Before a wafer is probed, a small turntable lifts it off the robot's blade and spins it under an edge sensor to find its centre and notch. Design the piece that carries the wafer on the motor's shaft.

Heights are from the motor's mounting face.

- Shaft: 5 mm across, ending at 24 mm, with a 2 mm hole that brings vacuum to its tip.
- The wafer's underside must lie at 25 mm, square to the shaft.
- Wafers are 150 or 200 mm across; the larger is 0.725 mm thick and weighs 53 g.
- Vacuum pulls with 0.08 N/mm². The wafer must not slip at the motor's rated 150 N mm.
- The piece rises through the blade's fork, whose slot is 52 mm wide and rounded about the same axis.
- The motor's screw heads reach up to 9.4 mm.
- Don't scratch the wafer's back or leave metal on it.
- Room temperature, one turn a second, 150 pieces a year.

Grip and a true-running seat decide this piece. It is turned from PEEK bar, which is softer than silicon and leaves no metal on it. Turning forms seat and bore about one axis.

The wafer rests only on a rim 36 mm across and 2 mm wide. Inside it the face is turned 0.5 mm lower, so the vacuum spreads over a 32 mm circle and pulls with 0.08 x π x 16² = 64 N. At an assumed friction of 0.2 that holds 64 x 0.2 x 17 = 218 N mm, more than the motor's 150.

The rim clears the fork's slot by (52 - 36)/2 = 8 mm all round. Below it a cone narrows to an 18 mm hub, which starts 11 mm above the motor's face, clear of the screw heads.

The bore is reamed to 5.02 mm, a close fit that keeps the leak along the shaft small. The shaft ends 0.5 mm below the recess's floor and can't touch the wafer. An M3 thread through the hub takes a set screw.

CAD program (build123d, mm):

```python
"""Spin chuck. z = 0 is the hub's lower end, 11 mm above the motor's face."""

from build123d import *

CUT = Mode.SUBTRACT
MACHINE = Location()


def outline(corners):
    """A polygon; a corner with a third number is rounded by it."""
    with BuildSketch() as sketch:
        Polygon(*[tuple(c[:2]) for c in corners], align=None)
        for u, v, radius in (c for c in corners if len(c) == 3):
            fillet(sketch.vertices().sort_by_distance((u, v, 0))[0], radius)
    return sketch.sketch


def pad(sketch, span, axis="Z", mode=Mode.ADD, on=MACHINE):
    """Extrudes a sketch over a span of the axis. Its u and v are x, y for Z; y, z for X; x, z for Y."""
    start = {"X": Plane.YZ.offset(min(span)), "Y": Plane.XZ.offset(-max(span)), "Z": Plane.XY.offset(min(span))}[axis]
    plane = Plane(on * start.location)
    extrude(plane * sketch, amount=abs(span[1] - span[0]), dir=plane.z_dir, mode=mode)


def disc(d, span, at=((0, 0),), axis="Z", mode=Mode.ADD, on=MACHINE):
    with BuildSketch() as sketch:
        with Locations(*at):
            Circle(d / 2)
    pad(sketch.sketch, span, axis, mode, on)


def bore(d, span, at=((0, 0),), axis="Z", on=MACHINE):
    disc(d, span, at, axis, CUT, on)


def turned(profile, mode=Mode.ADD):
    """Revolves corners (radius, z) about z."""
    revolve(Plane.XZ * outline(profile), Axis.Z, mode=mode)


with BuildPart() as p:
    turned([(2.51, 0), (9, 0), (9, 8), (18, 11), (18, 14), (16, 14), (16, 13.5), (2.51, 13.5)])
    bore(3, (-9, 0), [(0, 4)], "X")  # M3

result = p.part
```
